It holds the steel stator of a 633 N m motor without a fan and passes a leg's 102 kN push. From its lower end, plates with 261.9 mm spigots, 8 mm long, close it at 0 and 450 mm, drawn together by eight M12 rods on a 286 mm circle, the first 22.5° from the middle of the terminal box's side. The stator is 260 mm across, lies from 50 to 305 mm and has an 11.6 mm wide key reaching 135 mm from the axis, opposite the terminal box. Its winding ends at 345 mm. A terminal box with an 89 mm wide gasket is centred at 332 mm, with M6 screws 88 mm to each end and 35 mm to each side, plus an earth screw at 404 mm, 35 mm right. Phase leads need a 25 mm hole at 387 mm, 22 mm right, and sensor leads a 10 mm one at 394 mm, 20 mm left. It runs 90 K above the room; 360 a year.

Heat has to leave through the wall, and the section is the same all along, so I extrude it in 6063. Sixteen flutes, the eight rod ways and the key's slot then cost no machining. At the end seats, the weakest place, about 16,000 mm² is left, and 102 kN makes some 6 N/mm².

The torque is held by a shrink fit, with the key as a guide and a backup. The bore is 259.65 mm, 0.35 mm under the stator. Heated to 150 °C it opens by about 0.78 mm, and the stator drops in. At 90 K warm, aluminium outgrows steel by 0.26 mm, so 0.09 mm of grip remains.

The outside is 310 mm with four flats 296 mm apart. Each flat is 92 mm wide, just enough for the box's gasket. Both 262 mm seats are finished in one holding with the bore, so that the end plates' bearings line up. The two lead holes lie beyond the winding's end.

The model, in CadQuery:

```python
"""Motor housing."""

import cadquery as cq

PITCHES = {3: 0.5, 4: 0.7, 5: 0.8, 6: 1, 8: 1.25, 10: 1.5, 12: 1.75, 16: 2, 20: 2.5, 24: 3}
CLEARANCE = {3: 3.4, 4: 4.5, 5: 5.5, 6: 6.6, 8: 9, 10: 11, 12: 13.5, 16: 17.5, 20: 22, 24: 28}

REAR_PLATE_AT = 175
REAR_PLATE_T = 75
MOTOR_L = 450
MOTOR_AT = REAR_PLATE_AT + REAR_PLATE_T
MOTOR_D, MOTOR_FLAT, MOTOR_SEAT, SPIGOT_H = 310, 148, 262, 8
FLUTE_W, FLUTE_ROOT, FLUTE_ANGLES = 12, 142, (31.5, 40.5, 49.5, 58.5)  # in each quarter
SLOT_W, SLOT_TO = 12, 136  # the slot for the key that clocks the stator
TIE_RODS_D = 286
STATOR_D = 260
STATOR_SHRINK = 0.35  # the housing goes on at 150 C, and keeps 0.09 of its grip when the motor is 90 K warm
MOTOR_BORE = STATOR_D - STATOR_SHRINK
BOX_AT = 582
BOX_SCREWS = [(88, 35), (88, -35), (-88, 35), (-88, -35)]
LEAD_WAY, LEAD_WAY_D = (55, -22), 25  # for the winding's leads, which rise from the end of its head and so clear the bore
SENSE_WAY, SENSE_WAY_D = (62, 20), 10
EARTH_AT = (72, -35)


def tapped(d, depth):
    """A blind tapped hole from z = 0 down: the thread, and the core hole under it."""
    core = d - PITCHES[d]
    drilled = depth + 2.5 * PITCHES[d]
    return (
        cq.Workplane("XZ")
        .polyline([
            (0, 0), (d / 2, 0), (d / 2, -depth), (core / 2, -depth),
            (core / 2, -drilled), (0, -drilled - 0.3 * core),
        ])
        .close()
        .revolve()
    )


def seat(d, depth, lead):
    """A bore from z = 0 down, with a lead-in."""
    return (
        cq.Workplane("XZ")
        .polyline([(0, 0), (d / 2 + lead, 0), (d / 2, -lead), (d / 2, -depth), (0, -depth)])
        .close()
        .revolve()
    )


# The extrusion: four flats, sixteen flutes, eight ways for the tie rods and a slot in the bore.
housing = (
    cq.Workplane("XY")
    .circle(MOTOR_D / 2)
    .circle(MOTOR_BORE / 2)
    .extrude(MOTOR_L)
    .intersect(cq.Workplane("XY").box(2 * MOTOR_FLAT, 2 * MOTOR_FLAT, MOTOR_L, centered=(True, True, False)))
)
for angle in FLUTE_ANGLES:
    housing = housing.cut(
        cq.Workplane("XY").polarArray(FLUTE_ROOT + 15, angle, 360, 4).slot2D(30, FLUTE_W).extrude(MOTOR_L)
    )
key_slot = (
    cq.Workplane("XY")
    .box(SLOT_TO, SLOT_W, MOTOR_L, centered=(False, True, False))
    .translate((-SLOT_TO, 0, 0))
    .edges("|Z and <X")
    .fillet(1)
)
tie_rods = cq.Workplane("XY").polarArray(TIE_RODS_D / 2, 22.5, 360, 8).circle(CLEARANCE[12] / 2).extrude(MOTOR_L)
housing = housing.cut(key_slot).cut(tie_rods)

# The seats for the spigots, one at each end.
spigot_seat = seat(MOTOR_SEAT, SPIGOT_H + 2, 0.5)
housing = housing.cut(spigot_seat.translate((0, 0, MOTOR_L))).cut(spigot_seat.mirror("XY"))

# The terminal box's place on the +X flat, with x along the motor.
box = cq.Workplane(cq.Plane(origin=(MOTOR_FLAT, 0, BOX_AT - MOTOR_AT), xDir=(0, 0, 1), normal=(1, 0, 0)))
screw_hole = tapped(6, 14).val()
screw_holes = box.pushPoints([*BOX_SCREWS, EARTH_AT]).eachpoint(lambda loc: screw_hole.moved(loc), True)
for hole in screw_holes.vals():
    housing = housing.cut(cq.Workplane(obj=hole))
housing = housing.cut(box.pushPoints([LEAD_WAY]).circle(LEAD_WAY_D / 2).extrude(-30))
housing = housing.cut(box.pushPoints([SENSE_WAY]).circle(SENSE_WAY_D / 2).extrude(-30))

result = housing
```
